Each end of a valve's stroke is signalled by a small snap switch, and this plate holds one switch and lets it be set; two go in each valve, so 600 are needed a year. The datum is a flat web with an M3 thread: the switch's top face lies 7.5 mm from that thread's axis and must adjust by 1 mm either way, and the finger that presses the plunger covers the band from 5 to 13 mm off the web. The switch is 12.8 mm long, 5.8 mm thick and 6.5 mm deep, with a 2 mm plunger midway in its thickness and two 2.1 mm holes 6.5 mm apart, 5 mm below its top face; on the plunger's side, room ends 14.5 mm from that face, and the air may reach 80 °C.

Thickness does the real work here. At 4 mm the plate puts the plunger's centre 4 + 2.9 = 6.9 mm off the web, so all of it lies under the finger; at 3 mm the plunger's edge would miss it. Aluminium sheet of that thickness is laser cut, then drilled and tapped.

The slot is 3.4 mm wide and 5.4 mm long, which gives the M3 screw its 1 mm of travel each way. Two M2 threads go straight into the plate, so the switch needs no nuts in a tight space.

The plate is as wide as the switch, 12.8 mm, and 21 mm long. It ends 13 mm beyond the switch's face, so at full adjustment it still has 0.5 mm of room.

The model, in OpenSCAD:

```openscad
// Switch plate.

$fn = 96;

SWITCH_L = 12.8;
SWITCH_PITCH = 6.5;
SWITCH_PLATE_T = 4;  // each switch is set on its own plate
PLATE_SLOT_Z = 7.5;
PLATE_SET = 1;
SWITCH_HOLES = [for (side = [-1, 1]) [side * SWITCH_PITCH / 2, -5]];
eps = 0.01;

module disc(d, z0, z1, at = [[0, 0]]) {
    for (p = at)
        translate([p[0], p[1], z0])
            cylinder(d = d, h = z1 - z0);
}

// The switch's top face lies at y = 0.
module switch_plate_blank() {
    difference() {
        translate([-SWITCH_L / 2, -8])
            offset(r = 2) offset(delta = -2)
                square([SWITCH_L, 21]);
        hull()
            for (side = [-1, 1])
                translate([0, PLATE_SLOT_Z + side * PLATE_SET])
                    circle(d = 3.4);
    }
}

module plate() {
    difference() {
        linear_extrude(SWITCH_PLATE_T) switch_plate_blank();
        disc(2, -eps, SWITCH_PLATE_T + eps, SWITCH_HOLES);  // M2
    }
}

plate();
```
